This plate carries the moving electrodes of a vacuum capacitor. Its lower face is zero, heights upward.

- Six copper cylinders hang below, 49.40, 53.92, 58.44, 62.96, 67.48 and 72.00 mm outside, with 0.8 mm walls. Their upper ends lie at 1.5 mm.
- A guide sleeve, 13.98 mm across, passes through the centre; its 17 mm flange bears on the lower face.
- The bellows, 72.8 mm outside, has a cuff with a 55.0 mm bore from 2.5 to 5.0 mm.
- A cooling sleeve, 45.8 mm bore and 48.4 mm outside, stands at 5.0 mm.
- The ceramic ring around it has a 77 mm bore.

Air inside the bellows pushes down with 325 N; the rest is vacuum. Current is 150 A rms at 13.56 MHz. All joints are brazed, at up to 860 °C. Make 2,000 a year.

Everything here meets on one axis, so the plate is a single turned piece of OFHC copper, stepped like a stack of discs.

The rim is 74.5 mm across and 2.5 mm thick, 1.25 mm clear of the ceramic. Over the outer grooves only 1 mm of copper remains. That is enough, because they lie outside the bellows' cuff, with vacuum on both faces. Inside the bellows, where air presses, the plate is 5 mm thick or more, less 1.5 mm at the two inner grooves.

The first step, 54.92 mm across, fills the bellows cuff with 0.04 mm a side for filler. The second, 45.76 mm across and 3 mm high, locates the cooling sleeve. With the rim they give the centre 8 mm of height to hold the guide sleeve square.

Each groove is 1.1 mm wide. Its inner flank centres a cylinder, and the filler lies outside it. The rim's edges are rounded to 0.5 mm.

CAD program (CadQuery, mm):

```python
"""Support plate. Grooves for the moving electrodes below; spigots for the bellows' lower cuff and the cooling sleeve above."""

import cadquery as cq

TOOL_R = 0.25  # inside corners of turned pieces
BREAK = 0.3  # edges that clear those corners
BRAZE_PLAY = 0.04
RING_COUNT = 12
RING_FIRST_D = 49.4
RING_WALL = 0.8
SEAT_W, SEAT_H, SEAT_CHAMFER = 1.1, 1.5, 0.15
GAP = 0.33
SLEEVE_D = 14
PLATE_D, PLATE_RIM_T, PLATE_SPIGOT_H, PLATE_EDGE_R = 74.5, 2.5, 3, 0.5
BELLOWS_BORE = 55
CUFF_H, CUFF_PLAY = 2.5, 0.08
COOLER_BORE = 45.8
RING_DS = [RING_FIRST_D + 2 * i * (RING_WALL + GAP) for i in range(RING_COUNT)]
MOVING_DS = RING_DS[0::2]
CUFF_SEAT_D = BELLOWS_BORE - CUFF_PLAY
PLATE_STEP_Z = PLATE_RIM_T + CUFF_H
PLATE_H = PLATE_STEP_Z + PLATE_SPIGOT_H


def rims(piece, *places):
    """The circular edges at the given (diameter, height) places."""
    return piece.edges("%CIRCLE").filter(
        lambda e: any(abs(2 * e.radius() - d) + abs(e.Center().z - z) < 1e-4 for d, z in places)
    )


def electrode_seats(ds):
    """Grooves from z = 0 upward. A cylinder is a push fit on the inner flank, which rounds and centres it; filler wire lies outside it."""
    seats = cq.Workplane("XZ")
    for d in ds:
        inner = d / 2 - RING_WALL
        outer = inner + SEAT_W
        seats = seats.polyline(
            [
                (inner - SEAT_CHAMFER, 0),
                (inner, SEAT_CHAMFER),
                (inner, SEAT_H),
                (outer, SEAT_H),
                (outer, SEAT_CHAMFER),
                (outer + SEAT_CHAMFER, 0),
            ]
        ).close()
    return seats.revolve(360, (0, 0, 0), (0, 1, 0))


spigot_d, seats = COOLER_BORE - BRAZE_PLAY, electrode_seats(MOVING_DS)
plate = (
    cq.Workplane("XY")
    .circle(PLATE_D / 2)
    .extrude(PLATE_RIM_T)
    .faces(">Z")
    .workplane()
    .circle(CUFF_SEAT_D / 2)
    .extrude(CUFF_H)
    .faces(">Z")
    .workplane()
    .circle(spigot_d / 2)
    .extrude(PLATE_SPIGOT_H)
    .faces(">Z")
    .workplane()
    .hole(SLEEVE_D)
)
plate = rims(plate, (CUFF_SEAT_D, PLATE_RIM_T), (spigot_d, PLATE_STEP_Z)).fillet(TOOL_R)
plate = rims(plate, (PLATE_D, 0), (PLATE_D, PLATE_RIM_T)).fillet(PLATE_EDGE_R)
plate = rims(plate, (SLEEVE_D, 0), (CUFF_SEAT_D, PLATE_STEP_Z), (spigot_d, PLATE_H)).chamfer(BREAK)

result = plate.cut(seats)
```
